Between the portal post and the front post of a machine frame runs a rail at waist height, at the far end of the machine. The posts' facing sides are 296 mm apart. Both posts are 40 mm deep across the machine, and the rail is flush with their outer faces.

Two end panels meet on it, with their seam 528 mm above the floor. The lower panel has an M4 screw 126 mm ahead of the portal post, at height 498. The upper one has two, 273 mm ahead, at 536 and 556. Heights from 480 to 575 are free for the rail.

The front post may be pushed sideways with 250 N; its front face is 336 mm from the portal post. Cleanroom; 40 a year.

The panel screws decide the height. From the lowest at 498 to the highest at 556 is 58 mm, more than a 40 mm tube can take. An 80 × 40 × 3 tube from 487 to 567 holds all three, with at least 11 mm from a screw's centre to an edge, and backs the seam as well.

The tube is S235, sawn square to 296 mm and welded between the posts. As a cantilever from the portal post it sees 250 N × 336 mm = 84 N m. Bent across its 40 mm width, the section of about 8,900 mm³ carries that at 9 MPa.

The three holes are tapped M4 through the outer wall only. Its 3 mm give four turns of thread, enough for a panel screw without nuts inside. The rail is coated with the frame.

The part in OpenSCAD (millimetres):

```openscad
// Far apron rail. x = 0 lies 6 ahead of the portal post, y = 0 is the middle of the machine, z = 0 the floor.

$fn = 96;

TUBE = 40;
TUBE_WALL = 3;
TUBE_CORNER = 4.5;
END = 788;  // the frame's end faces
FAR_Y = [END - TUBE, END];
FRONT_X = [290, 330];
WALL = -6;  // the portal post's front face, where the rail begins
FRONT_BAY_X = [WALL, FRONT_X[0]];
WAIST_Z = [487, 567];
SHEET = 1.5;

SCREW = 4;
SCREW_LENGTH = 8;
SHELF_PANEL_SCREWS = [[267, 536], [267, 556]];  // x, z
TOE_PANEL_SCREWS = [[120, 498]];

eps = 0.01;

function size(span) = span[1] - span[0];
function grown(span, by) = [span[0] - by, span[1] + by];

// A rectangle with round corners.
module rounded(us, vs, corner) {
    translate([us[0], vs[0]])
        offset(r = corner)
            offset(delta = -corner)
                square([size(us), size(vs)]);
}

// A length of tube along x.
module tube(xs, ys, zs) {
    translate([xs[0], 0, 0])
        rotate([90, 0, 90])
            linear_extrude(size(xs))
                difference() {
                    rounded(ys, zs, TUBE_CORNER);
                    rounded(grown(ys, -TUBE_WALL), grown(zs, -TUBE_WALL), TUBE_CORNER - TUBE_WALL);
                }
}

// Tapped holes through the outer wall.
module tap(spots, past = 3) {
    for (spot = spots)
        translate([spot[0], END + eps, spot[1]])
            rotate([90, 0, 0])
                cylinder(d = SCREW, h = SCREW_LENGTH - SHEET + past + eps);
}

module far_apron_rail() {
    difference() {
        tube(FRONT_BAY_X, FAR_Y, WAIST_Z);
        tap(SHELF_PANEL_SCREWS);
        tap(TOE_PANEL_SCREWS);
    }
}

far_apron_rail();
```
